Two SC fibre plugs, side by side at 12.7 mm centres, must snap into a transceiver and hold against a 40 N pull on either one, then release when the plug's own sleeve is drawn back; 10,000 sets are needed a year. Measured inward in mm from the plane where the plugs' shoulders are caught, the port walls end at 11.15 and can take thrust there, optical barrels of 4.6 diameter pass through on each plug's axis, foam rings press forward from 12.65, and a bulkhead stands at 14.45. The catches are 5.3 apart on each plug and must open at least 0.6 a side; around each plug there is room 11 wide, 5.8 high for 2.6 before that plane and 4.8 high from there to the walls' ends, and behind them 26.5 wide, from 3.75 below the axis to 7.8 above.

Repeated flexing rules out a stiff metal hook, so all four hooks are moulded on one base in PBT with 30% glass. The arms are 0.8 mm thick and use the full 11.15 mm. Opening by the whole 0.7 mm tooth strains them 1.5 x 0.8 x 0.7/11.15² = 0.68%.

A 40 N pull puts 20 N on each hook. With the load at mid-tooth, 0.75 mm off the arm's centre, bending and tension add up to 44 MPa. It also bends the arms outward, so the hold is to be tested.

The teeth have 30° lead-ins for the plug's nose. Each head is 5.2 mm high on a 3.8 mm arm, so the plug's sleeve can cam it open by the parts that stand out. The 1.5 mm base bears on the port walls' ends, and two feet stop it at the bulkhead. The mould parts through the hooks, and one slide cores the barrel holes.

CAD program (CadQuery, mm):

```python
"""Latch clip. Four SC hooks on one base, which the barrels pass through"""

from math import radians, tan
import cadquery as cq

DRAFT = 1
LEAN = tan(radians(DRAFT))
SEAM, PLAY = 0.1, 0.15
PORT_PITCH = 12.7
OPTICAL_PLANE = 7
CATCH_TO_PLANE = 7
BARREL_D = 4.6
HOOK_GAP = 5.3
HOOK_LAND = 0.4
HOOK_LEAD = 30
HOOK_H = 5.2
ARM_GAP = 6.7
ARM_T = 0.8
ARM_H = 3.8
ARM_R = 0.6
CATCH = OPTICAL_PLANE - CATCH_TO_PLANE
PORT_YS = (-PORT_PITCH / 2, PORT_PITCH / 2)
FRONT_SCREW_X = 15.2
FOAM_GAP = 1
FLANGE_T = 0.8
SADDLE_T = 1.5
CLIP_T, CLIP_W, CLIP_BOTTOM, CLIP_TOP = 1.5, 25, -3.4, 5
SADDLE_X = FRONT_SCREW_X
FLANGE_X = SADDLE_X - SADDLE_T / 2 - FLANGE_T
CLIP_X = FLANGE_X - FOAM_GAP - CLIP_T
SIDES = (-1, 1)


def span(x0, x1, width, ys):
    """Bars of the arms' height from x0 to x1, centred on each of ys."""
    return (
        cq.Workplane("XY")
        .pushPoints([((x0 + x1) / 2, y) for y in ys])
        .rect(x1 - x0, width)
        .extrude(ARM_H / 2, both=True)
    )


tip = CATCH - HOOK_LAND - (ARM_GAP - HOOK_GAP + ARM_T) / 2 / tan(radians(HOOK_LEAD))
clip = (
    cq.Workplane("XZ")
    .polyline([
        (CLIP_X, 0),
        (CLIP_X - CLIP_BOTTOM * LEAN, CLIP_BOTTOM),
        (CLIP_X + CLIP_T, CLIP_BOTTOM),
        (CLIP_X + CLIP_T, CLIP_TOP),
        (CLIP_X + CLIP_TOP * LEAN, CLIP_TOP),
    ])
    .close()
    .extrude(CLIP_W / 2, both=True)
)
arm_ys = [y + side * (ARM_GAP + ARM_T) / 2 for y in PORT_YS for side in SIDES]
clip = clip.union(span(CATCH, CLIP_X + CLIP_T / 2, ARM_T, arm_ys))
arm_roots = cq.selectors.BoxSelector(
    (CLIP_X, -CLIP_W / 2, -ARM_H / 3), (CLIP_X + SEAM, CLIP_W / 2, ARM_H / 3)
)
clip = clip.edges(arm_roots).edges("not |Y").fillet(ARM_R)

# Each hook is taller than its arm: the plug's sleeve cams it open by what stands out
outer = ARM_GAP / 2 + ARM_T
hooks = (
    cq.Workplane("XY")
    .polyline([
        (CATCH, outer),
        (tip, outer),
        (tip, outer - ARM_T / 2),
        (CATCH - HOOK_LAND, HOOK_GAP / 2),
        (CATCH, HOOK_GAP / 2),
    ])
    .close()
    .extrude(HOOK_H / 2, both=True)
    .mirror("XZ", union=True)
)
for y in PORT_YS:
    clip = clip.union(hooks.translate((0, y, 0)))

# Two feet stand on the saddle when a plug pushes in
foot_ys = [side * (CLIP_W / 2 - CLIP_T) for side in SIDES]
clip = clip.union(span(CLIP_X + CLIP_T, FLANGE_X + FLANGE_T - SEAM, CLIP_T, foot_ys))

barrels = (
    cq.Workplane("YZ", origin=(CLIP_X + CLIP_T, 0, 0))
    .pushPoints([(y, 0) for y in PORT_YS])
    .circle((BARREL_D + PLAY) / 2)
    .extrude(-2 * CLIP_T)
)
result = clip.cut(barrels)
```
